Job: give a linear rail a straight, threaded seat along a thin-walled beam. Two strips end to end cover one beam; this is the first.

- The beam is painted, welded tube with a 4 mm wall. The strip is welded to its upright side.
- Distances from the beam's end: the rail starts at 105 mm. Its M6 screws begin at 130 mm and follow every 60 mm. This strip takes the first 31, and the rail runs on over the joint.
- The rail is 23 mm wide. Its screws reach 7 mm into the seat.
- The carriage blocks clear the seat by 5 mm.
- A stop block at the rail's end has two M8 screws at 90 mm, 10 mm each side of the rail's centreline.
- Each of two blocks hangs about 0.8 kN on the rail, downwards across it.
- 80 strips a year.

A 4 mm tube wall is too thin for M6 threads and isn't straight enough for a rail. A welded strip of S235 flat bar cures both, provided that its seat is milled after welding, when the heat has done its bending.

The finished strip is 60 mm wide, 8 mm thick under the rail and 1960 mm long. It ends 30 mm past the last screw, midway to the next, so no thread falls on the joint. The 31 M6 holes and the two M8 holes go right through.

Beside the rail stands a shoulder, 3 mm high, milled with the seat. It goes on the lower side, where the carriage's weight presses the rail against it and the screws needn't locate it. It stays 2 mm below the passing blocks, and starts 30 mm after the rail does.

Seat and shoulder are left free of paint.

The model, in FreeCAD:

```python
"""Seat strip. The origin is at the middle of the beam's length, on its side: the beam's end is at y = -1930, and +x points down."""

import FreeCAD as App
import Part
from FreeCAD import Vector

SIDES = (-1, 1)


def row(count, pitch, middle=0):
    return [middle + (k - (count - 1) / 2) * pitch for k in range(count)]


RAIL_W = 23
RAIL_PITCH = 60
RAIL_SHOULDER = 3
SHOULDER_SHORT = 30
END_STOP, END_STOP_BOLTS = (40, 30, 48), row(2, 20)
STOP_BUFFER = (20, 15)
SHUTTLE_SPAN = 940
SHUTTLE_RANGE = (-2510, 60)
SEAT_STRIP = (60, 8)
LIFT_L = 3860
BRACKET_W = 110
TRACK_L = SHUTTLE_SPAN + BRACKET_W + 2 * STOP_BUFFER[1] + SHUTTLE_RANGE[1] - SHUTTLE_RANGE[0]


def drill_plate(plate, d, spots, t):
    return plate.cut([Part.makeCylinder(d / 2, t, Vector(u, v, 0)) for u, v in spots])


def rail_holes(length):
    return row(int((length - 30) / RAIL_PITCH) + 1, RAIL_PITCH)


def rail_seat(size, length, rail, middles, m, ends):
    """Flat bar along y, tapped for every screw of its rails and for what ends them, with a datum shoulder on each rail's +x side."""
    wide, thick = size
    shoulder_l = rail - 2 * SHOULDER_SHORT
    p = Part.makeBox(wide, length, thick, Vector(-wide / 2, -length / 2, 0))
    for middle in middles:
        corner = Vector(RAIL_W / 2, middle - shoulder_l / 2, thick)
        p = p.fuse(Part.makeBox((wide - RAIL_W) / 2, shoulder_l, RAIL_SHOULDER, corner))
    p = p.removeSplitter()
    p = drill_plate(p, 6, [(0, middle + v) for middle in middles for v in rail_holes(rail)], thick)
    return drill_plate(p, m, ends, thick)


def stopped_seat(size, length, rail):
    return rail_seat(size, length, rail, [0], 8, [(u, s * (rail + END_STOP[1]) / 2) for u in END_STOP_BOLTS for s in SIDES])


end = -1

wide = SEAT_STRIP[0]
half = Part.makeBox(2 * wide, LIFT_L, 2 * wide, Vector(-wide, RAIL_PITCH / 2 + (end - 1) / 2 * LIFT_L, -wide))

result = stopped_seat(SEAT_STRIP, LIFT_L, TRACK_L).common(half).removeSplitter()
Part.show(result)
```
